Cooling air for a 3 W processor must cross a drone's sealed electronics bay without letting rain into it, at 20,000 aircraft a year. Heights count from the hull's lower rim and lengths from its origin: the lid's underside is at 143.2 mm, with intake pockets 120 mm forward and 17 mm either side, and outlet pockets 62 mm aft and 45.5 mm either side, which hang down to 137.4 mm; seven slots through the lid over the blower, 101 to 50 mm forward and up to 25 mm either side, are intakes too; a tongue of the lid, 30 mm wide, hangs over the blower's mouth 46 mm forward, down to 127.8 mm; the processor's middle lies 19 mm forward, its board's top is at 107.6 mm, and a finned sink of 40 × 46 mm must reach it through the wall. A blower 11 mm high stands at 116.5 mm, 67 mm forward, blowing aft, and a drain pipe of 7 mm bore stands 109 mm forward with its top at 108 mm.

The bay stays dry if the vents open only into a closed channel, so I hang a tub under the lid, with the lid as its roof. It is one PC-ABS moulding with 1.2 mm walls, screwed up on a bead of silicone.

A shallow shelf reaches the intakes and outlets. A deeper well, with its underside at 110 mm, holds blower and sink and stays 2.4 mm above the board. The sink is bonded over a 22 × 22 mm window, which it closes, and a soft heat pad bridges the gap to the processor.

A baffle 46 mm forward parts intake from outlet. Without it the blower would draw its own warm air back. The blower's mouth passes through a gap in it, which is open to the rim so that the blower can be lowered in; the lid's tongue closes it above the blower. A 4 mm slot at the baffle's foot lets water run forward. There a 6.7 mm spout enters the drain pipe and leads rain out. The blower stands on two bosses above the wet floor, but rain also falls on it through the slots, so it must be a potted one, to IP68.

The model, in build123d:

```python
"""Air duct."""

import math
from build123d import *

WALL = 1.8
RIB_COVE = 0.5
HULL_DRAFT = 0.6
COVER_TOP = 145
CEILING = COVER_TOP - WALL
DUCT_WALL, SHELF_Z, WELL_Z, BAFFLE_Y = 1.2, 135.3, 110, -46
SHELF_HALF_PLAN, WELL_HALF_PLAN = [(34, -131.4), (34, 33.6), (58, 33.6), (58, 90.4), (13, 90.4), (13, 15)], [(6, -114.7), (23, -92), (23, 8.5)]
DUCT_SCREWS, DUCT_LEAD, DUCT_LEAD_D = [(-27, -106.5), (27, -106.5), (-22, 84), (22, 84)], (28, -76), 4.5
DRAIN = (0, -109)
DRAIN_BORE = 7
SINK_Y = -19
BLOWER_Y = -67
BLOWER_Z = 116.5
BLOWER_SCREWS = [(-17, -17), (17, 10)]
PILOT_22 = 1.75
CLEAR_22 = 2.5
CUT = Mode.SUBTRACT


def slope(degrees):
    return math.tan(math.radians(degrees))


def box(x0, x1, y0, y1):
    return [(x0, y0), (x1, y0), (x1, y1), (x0, y1)]


def around(x, y, wide, high):
    return box(x - wide / 2, x + wide / 2, y - high / 2, y + high / 2)


def both_sides(half):
    return [*half, *((-p[0], *p[1:]) for p in reversed(half))]


def outline(corners, radius=0, inset=0):
    """A sketch: a polygon moved in by inset, with rounded corners. A corner may bring its own radius."""
    points = [Vector(*c[:2]) for c in corners]
    hand = math.copysign(1, sum(a.cross(b).Z for a, b in zip(points, points[1:] + points[:1])))
    turns = []
    for i, p in enumerate(points):
        a, b = (p - points[i - 1]).normalized(), (points[(i + 1) % len(points)] - p).normalized()
        na, nb = Vector(-a.Y, a.X) * hand, Vector(-b.Y, b.X) * hand
        mitre, convex = (na + nb) / (1 + na.dot(nb)), math.copysign(1, a.cross(b).Z * hand)
        r = corners[i][2] if len(corners[i]) > 2 else radius
        if r:
            r = convex * max(r - convex * inset, 0.3)
            centre = p + mitre * (inset + r)
            turns.append([centre - na * r, centre - mitre.normalized() * r, centre - nb * r])
        else:
            turns.append([p + mitre * inset])
    edges = []
    for before, turn in zip(turns[-1:] + turns, turns):
        edges.append(Edge.make_line(before[-1], turn[0]))
        if len(turn) == 3:
            edges.append(Edge.make_three_point_arc(*turn))
    return Face(Wire(edges))


def tiers(corners, radius, levels, mode=Mode.ADD, on=Plane.XY):
    """One outline lofted through levels of (height, inset)."""
    return loft([on.offset(z) * outline(corners, radius, inset) for z, inset in levels], ruled=True, mode=mode)


def block(corners, radius, z0, z1, draft=1.0, mode=Mode.ADD, on=Plane.XY, inset=0):
    """An extrusion from z0 to z1 that narrows by its draft."""
    if not draft:
        return extrude(on.offset(z0) * outline(corners, radius, inset), z1 - z0, dir=on.z_dir, mode=mode)
    return tiers(corners, radius, [(z0, inset), (z1, inset + abs(z1 - z0) * slope(draft))], mode, on)


def posts(spots, d, z0, z1, draft=1.0, mode=Mode.ADD, on=Plane.XY):
    """Round bosses, d across at z0, that narrow toward z1."""
    foot, high = (Align.CENTER, Align.CENTER, Align.MIN), abs(z1 - z0)
    with Locations(*[on.location * Pos(x, y, z0) * Rot(180 * (z1 < z0), 0, 0) for x, y in spots]):
        if draft:
            Cone(d / 2, d / 2 - high * slope(draft), high, align=foot, mode=mode)
        else:
            Cylinder(d / 2, high, align=foot, mode=mode)


def holes(spots, d, z0, z1, draft=0, on=Plane.XY):
    posts(spots, d, z0, z1, draft, CUT, on)


def turned(profile, mode=Mode.ADD, on=Plane.XY):
    """A profile of (radius, height) revolved about the plane's normal."""
    return revolve(on.location * (Plane.XZ * outline(profile)), Axis(on.origin, on.z_dir), mode=mode)


def blend(edges, z, radius):
    """Rounds those of the edges that lie at that height."""
    fillet([edge for edge in edges if all(abs((edge @ t).Z - z) < 0.01 for t in (0, 0.3, 1))], radius)


def bosses(spots, d, z0, z1, draft=1.0):
    """Posts that grow out of a wall at z0 with a rounded foot."""
    r, into = d / 2, z0 - math.copysign(0.2, z1 - z0)
    with BuildPart(mode=Mode.PRIVATE) as boss:
        turned([(0, into), (r + RIB_COVE + 0.1, into), (r + RIB_COVE + 0.1, z0), (r, z0, RIB_COVE), (r - abs(z1 - z0) * slope(draft), z1), (0, z1)])
    with Locations(*spots):
        add(boss.part)


SHELF_PLAN, WELL_PLAN = both_sides(SHELF_HALF_PLAN), both_sides(WELL_HALF_PLAN)


def duct_shape(wall):
    """The duct's outside or, a wall further in, its room. Each bend has half a wall's radius inside."""
    with BuildPart() as tub:
        block(SHELF_PLAN, 3, CEILING, SHELF_Z + wall, inset=wall)
        blend(tub.edges(), SHELF_Z + wall, 1.5 * DUCT_WALL - wall)
        block(WELL_PLAN, 3, SHELF_Z + wall, WELL_Z + wall, inset=wall)
        blend(tub.edges(Select.LAST), SHELF_Z + wall, DUCT_WALL / 2 + wall)
        blend(tub.edges(), WELL_Z + wall, 1.5 * DUCT_WALL - wall)
    return tub.part


floor = WELL_Z + DUCT_WALL
with BuildPart() as rooms:  # a baffle parts the blower's intake from its outlet
    add(duct_shape(DUCT_WALL))
    block(around(0, BAFFLE_Y, 80, 1.7), 0, WELL_Z, COVER_TOP, HULL_DRAFT, CUT)
    fillet(rooms.edges(Select.NEW).filter_by_position(Axis.Z, WELL_Z, CEILING - 1), RIB_COVE)
with BuildPart() as duct:
    add(duct_shape(0))
    add(rooms.part, mode=CUT)
    # The blower passes the baffle, and water the slot at its foot
    block(around(-1, BAFFLE_Y, 30.4, 6), 0, BLOWER_Z, CEILING, -HULL_DRAFT, CUT)
    block(around(0, BAFFLE_Y, 4, 6), 0, floor, BLOWER_Z, -1, CUT)
    feet = [(x, y + BLOWER_Y) for x, y in BLOWER_SCREWS]
    bosses(feet, 5.2, floor, BLOWER_Z)
    holes(feet, PILOT_22, BLOWER_Z, floor)
    block(around(0, SINK_Y, 22, 22), 2, floor, WELL_Z, 3, CUT)  # the heat sink closes this window over the processor
    spout = DRAIN_BORE / 2 - 0.15
    turned([(0, WELL_Z), (spout, WELL_Z), (spout - 0.1, WELL_Z - 7), (spout - 0.6, WELL_Z - 8), (0, WELL_Z - 8)], on=Plane((*DRAIN, 0)))
    holes([DRAIN], 4.2, floor, WELL_Z - 8, HULL_DRAFT)
    holes(DUCT_SCREWS, CLEAR_22, SHELF_Z, SHELF_Z + DUCT_WALL)
    holes([DUCT_LEAD], DUCT_LEAD_D, SHELF_Z, SHELF_Z + DUCT_WALL)  # the blower's plug passes, and silicone closes it

result = duct.part
```
